This ring joins a car's exhaust downpipe to its turbocharger. The turbine housing has a flat sealing face, which is the datum, an 88 mm bore and a counterbore 4 mm deep that takes a 93 mm pilot; the car's V-band clamp grips a 116 mm rim with a 4.3 mm edge and a back that slopes 20° from the face. On the other side a cone of 1.5 mm stainless 304 sheet ends 10 mm behind the face, square to the ring's axis, with a slightly oval outline of 99.7 x 98.8 mm. Gas passes at up to 900 °C and 1 bar gauge, and 400 rings are needed a year.

The ring must centre and seal on the housing, and hold a cone that isn't quite round. It is 304, to weld to the cone, and is turned from thick-walled tube, so that pilot, face and taper run true.

The pilot is 3 mm long and stays 1 mm short of the counterbore's floor, so the flat land outside it does the sealing. The rim and its 20° back follow the clamp.

A socket of 100.2 mm, 3 mm deep, clears the cone's long axis by 0.25 mm a side and sets its depth. The 105 mm hub leaves 2.4 mm of wall round the socket, near enough to the 1.5 mm sheet for an even weld. The 88 mm bore continues the housing's; the cone is wider inside, so no edge faces the gas.

CAD program (CadQuery, mm):

```python
"""Inlet flange. Z runs from the pilot's tip toward the cone; the sealing face is at z = 3."""

import math
import cadquery as cq

BEVEL = 0.5
V_ANGLE, RIM_W = 20, 4.3  # flank and rim edge of standard V-band flanges
INLET_RIM_D, INLET_HUB_D, INLET_BORE, INLET_L = 116, 105, 88, 16  # rim of a 4 in V-band flange
NOSE_D, NOSE_L = 93, 3  # a pilot inside the flat sealing land
CONE_SOCKET_D, CONE_SOCKET_L = 100.2, 3


def tan(angle):
    return math.tan(math.radians(angle))


def hub_and_taper(hub_d, hub_end, rim_d, face):
    return [(hub_d - 2 * BEVEL, hub_end), (hub_d, hub_end - BEVEL), (hub_d, face + RIM_W + (rim_d - hub_d) / 2 * tan(V_ANGLE)), (rim_d, face + RIM_W)]


def land_and_pilot(rim_d, face, pilot_d, pilot_end):
    return [(rim_d, face + BEVEL), (rim_d - 2 * BEVEL, face), (pilot_d, face), (pilot_d, pilot_end + BEVEL), (pilot_d - 2 * BEVEL, pilot_end)]


def socket(d, mouth, depth, bore):
    return [(d + 2 * BEVEL, mouth), (d, mouth - BEVEL), (d, mouth - depth), (bore, mouth - depth)]


INLET_BACK = hub_and_taper(INLET_HUB_D, INLET_L, INLET_RIM_D, NOSE_L)
INLET_FACE = land_and_pilot(INLET_RIM_D, NOSE_L, NOSE_D, 0)
INLET_INSIDE = [*socket(CONE_SOCKET_D, INLET_L, CONE_SOCKET_L, INLET_BORE), (INLET_BORE, BEVEL), (INLET_BORE + 2 * BEVEL, 0)]
outline = INLET_BACK + INLET_FACE + INLET_INSIDE[::-1]

result = (
    cq.Workplane("XZ")
    .polyline([(d / 2, z) for d, z in outline])
    .close()
    .revolve(360, (0, 0, 0), (0, 1, 0))
)
```
